- A lengthwise member low in a robot's side frame. It takes the rear load of a drawer's beam and passes it to the base.
- Datum: rear face of the front post, at the rail's mid-height. The rail butts on this face.
- Front post: 30 mm square. An M8 screw comes through it on the rail's axis and reaches 19 mm past the datum.
- Lower post: 30 mm square, stands on the rail, axis 316 mm behind the datum, foot 15 mm above it.
- Riser: 30 mm square, under the rail, axis 355 mm behind the datum, top 15 mm below it.
- Lower post and riser are tapped M8 on their axes, in the ends that meet the rail.
- Three light mounts for body panels fasten along the top; their places need adjustment.
- With the drawer out and overloaded, the lower post pushes down with about 475 N.
- Six a year, for dry outdoor use.

The panel mounts want to slide along the top, which points to slotted profile; 30 mm is also the depth between post and riser. The rail is 370 mm of 6063-T6 with slot 8, sawn, drilled and anodised. It ends flush with the riser's rear face.

The load lands only 39 mm from the riser, so little bending results: 475 x 331 x 39 / 370, measured from the front post's axis, is about 17 N m, or roughly 10 MPa. Strength doesn't decide the section.

The joints do the rest. The front end's core is tapped M8, 22 deep, for a screw through the front post. Two 9 mm cross holes take the other posts' screws. The one at 316 is counterbored from below, since its screw goes up; the one at 355 from above, since its screw goes down. Both heads sink 9 mm and bear on the core.

CAD program (build123d, mm):

```python
"""Side rail. It is drawn along z, which runs rearward from the datum; x points up."""

import functools
from build123d import *

SLOT = {30: (8.2, 2.2, 16.5, 5.3, 9, 6.8, 8, 9, 14), 20: (6.2, 1.8, 11, 3.4, 6.1, 4.2, 5, 5.5, 9.5)}
THREAD_L = {30: 22, 20: 14}
FRAME, CAGE = 30, 20
FRAME_Y, CROSS_X, CROSS_Z, SIDE_RAIL_Z, BEAM_Z, TOP_Z = 243, 185, 455, 515, 750, 1027
LOWER_POST_X, REAR_POST_X, SHORT_POST_X, SHORT_POST_TOP, TOP_CROSS_X = 146, 203, 276, 900, (-133, 160)
RAIL_FROM = FRAME / 2 - CROSS_X
FRAME_TOP = TOP_Z + FRAME / 2
POST_FOOT, BEAM_LOW = CROSS_Z + FRAME / 2, BEAM_Z - FRAME
BEAM_SLOTS = (BEAM_Z - FRAME / 2, BEAM_Z + FRAME / 2)
SLIDE_DEEP = 12.7
CAGE_X, CAGE_Y, CAGE_LOW, CAGE_TOP = (-195, 266), FRAME_Y - FRAME / 2 - SLIDE_DEEP - CAGE / 2, 503, 1000
RACK_Z = 850
SIDE_BARS, CROSS_BARS = (570, BEAM_SLOTS[1], RACK_Z, 990), (590, 963)
BIN_LOW = 560
BIN_L = CAGE_X[1] - CAGE_X[0] - CAGE
HINGE_Z = 515
RIB_PIN_D = 6
CHEEK_BOLTS = (570, 785, 835)
UP = Vector(0, 0, 1)
REAR = Vector(1, 0, 0)
RIGHT = Vector(0, 1, 0)
CLEAR = {3: 3.4, 4: 4.5, 5: 5.5, 6: 6.6, 8: 9}


def spot(at, way=UP, x=None):
    """A place whose z points this way."""
    return Location(Plane(origin=at, x_dir=x, z_dir=way))


def bores(places, d, depth):
    """Holes that enter at these places, against their z."""
    with Locations(*places):
        Cylinder(d / 2, depth, align=(Align.CENTER, Align.CENTER, Align.MAX), mode=Mode.SUBTRACT)


def on_top(points, z):
    return [Pos(x, y, z) for x, y in points]


def below(points, z):
    return [Pos(x, y, z) * Rot(180, 0, 0) for x, y in points]


@functools.cache
def profile_section(size, cells=1):
    """Slotted aluminium profile, slot 8 at 30 mm and slot 6 at 20 mm; cells lie along x."""
    opening, lip, wide, straight, deep, core, *_ = SLOT[size]
    h, centres = size / 2, [(size * (k - (cells - 1) / 2), 0) for k in range(cells)]
    half = [(h + 1, opening / 2), (h - lip, opening / 2), (h - lip, wide / 2), (h - straight, wide / 2), (h - deep, wide / 2 - deep + straight)]
    groove = [(x, -y) for x, y in half[::-1]] + half
    mouths = [Location((*c, 0), a) for c in centres for a in (90, 270)] + [Location((*centres[-1], 0), 0), Location((*centres[0], 0), 180)]
    with BuildSketch() as section:
        RectangleRounded(size * cells, size, size / 15)
        with Locations(*mouths):
            Polygon(*groove, align=None, mode=Mode.SUBTRACT)
        with Locations(*centres):
            Circle(core / 2, mode=Mode.SUBTRACT)
        if size == FRAME:
            with GridLocations(size * cells - 7, size - 7, 2, 2):
                Circle(1.8, mode=Mode.SUBTRACT)
        if cells > 1:
            Polygon((-9, -4.5), (-4.5, -9), (-4.5, -12.8), (4.5, -12.8), (4.5, -9), (9, -4.5), (9, 4.5), (4.5, 9), (4.5, 12.8), (-4.5, 12.8), (-4.5, 9), (-9, 4.5), align=None, mode=Mode.SUBTRACT)
    return section.sketch


def bar(size, start, end, tapped=(), screws=(), plain=(), cells=1, hole=None):
    """A length of profile along z. tapped: the ends (0, 1) whose core has a thread; screws: (place along it, side on which the head is sunk); plain: (place, diameter) of holes along y."""
    return dict(size=size, length=end - start, tapped=tapped, screws=[(z - start, side) for z, side in screws], plain=[(z - start, d) for z, d in plain], cells=cells, hole=hole or SLOT[size][7])


def corner_post(side):
    return bar(CAGE, CAGE_LOW, CAGE_TOP, (), [(z, 0) for z in SIDE_BARS] + [(z, side) for z in CROSS_BARS], [(HINGE_Z, RIB_PIN_D + 0.1)])


INNER_Y, CAGE_INNER_Y = FRAME_Y - FRAME / 2, CAGE_Y - CAGE / 2
BARS = {
    "Cross beam": bar(FRAME, -FRAME_Y - FRAME / 2, FRAME_Y + FRAME / 2, (), [(-FRAME_Y, 0), (FRAME_Y, 0)]),
    "Front post": bar(FRAME, POST_FOOT, FRAME_TOP, (0,), [(z, 0) for z in (SIDE_RAIL_Z, *BEAM_SLOTS, TOP_Z)]),
    "Side rail": bar(FRAME, RAIL_FROM, CROSS_X + FRAME / 2, (0,), [(LOWER_POST_X, 180), (CROSS_X, 0)]),
    "Rail riser": bar(FRAME, POST_FOOT, SIDE_RAIL_Z - FRAME / 2, (0, 1)),
    "Lower post": bar(FRAME, SIDE_RAIL_Z + FRAME / 2, BEAM_LOW, (0, 1)),
    "Slide beam": bar(FRAME, RAIL_FROM, SHORT_POST_X + FRAME / 2, (0,), [(LOWER_POST_X, 0)], cells=2),
    "Rear post": bar(FRAME, BEAM_LOW, FRAME_TOP, (), [(z, 0) for z in (*BEAM_SLOTS, TOP_Z)], hole=CLEAR[6]),
    "Short post": bar(FRAME, BEAM_LOW, SHORT_POST_TOP, (), [(z, 0) for z in BEAM_SLOTS], hole=CLEAR[6]),
    "Top rail": bar(FRAME, RAIL_FROM, REAR_POST_X + FRAME / 2, (0,), [(x, 0) for x in TOP_CROSS_X]),
    "Top cross": bar(FRAME, -INNER_Y, INNER_Y, (0, 1)),
    "Cage post A": corner_post(90),
    "Cage post B": corner_post(270),
    "Cage side bar": bar(CAGE, 0, BIN_L, (0, 1)),
    "Cage rear bar": bar(CAGE, -CAGE_INNER_Y, CAGE_INNER_Y, (0, 1)),
    "Cage front bar": bar(CAGE, -CAGE_INNER_Y, CAGE_INNER_Y, (0, 1), [(0, 0)]),
    "Cage middle post": bar(CAGE, BIN_LOW, CROSS_BARS[1] - CAGE / 2, (1,), (), [(z, CLEAR[5]) for z in CHEEK_BOLTS]),
}


def screw_mouths(plan):
    """Where the counterbores of a bar open."""
    return [Rot(0, 0, side) * spot((plan["size"] * plan["cells"] / 2, 0, z), REAR) for z, side in plan["screws"]]


def core_mouths(plan):
    cores = [(plan["size"] * (k - (plan["cells"] - 1) / 2), 0) for k in range(plan["cells"])]
    return [place for end in plan["tapped"] for place in (on_top(cores, plan["length"]) if end else below(cores, 0))]


name = "Side rail"

plan = BARS[name]
size = plan["size"]
with BuildPart() as piece:
    extrude(profile_section(size, plan["cells"]), amount=plan["length"])
    if plan["tapped"]:
        bores(core_mouths(plan), SLOT[size][6], THREAD_L[size])
    if plan["screws"]:
        bores(screw_mouths(plan), plan["hole"], size * plan["cells"])
        bores(screw_mouths(plan), SLOT[size][8], SLOT[size][4])
    for z, d in plan["plain"]:
        bores([spot((0, size / 2, z), RIGHT)], d, size)

result = piece.part
```
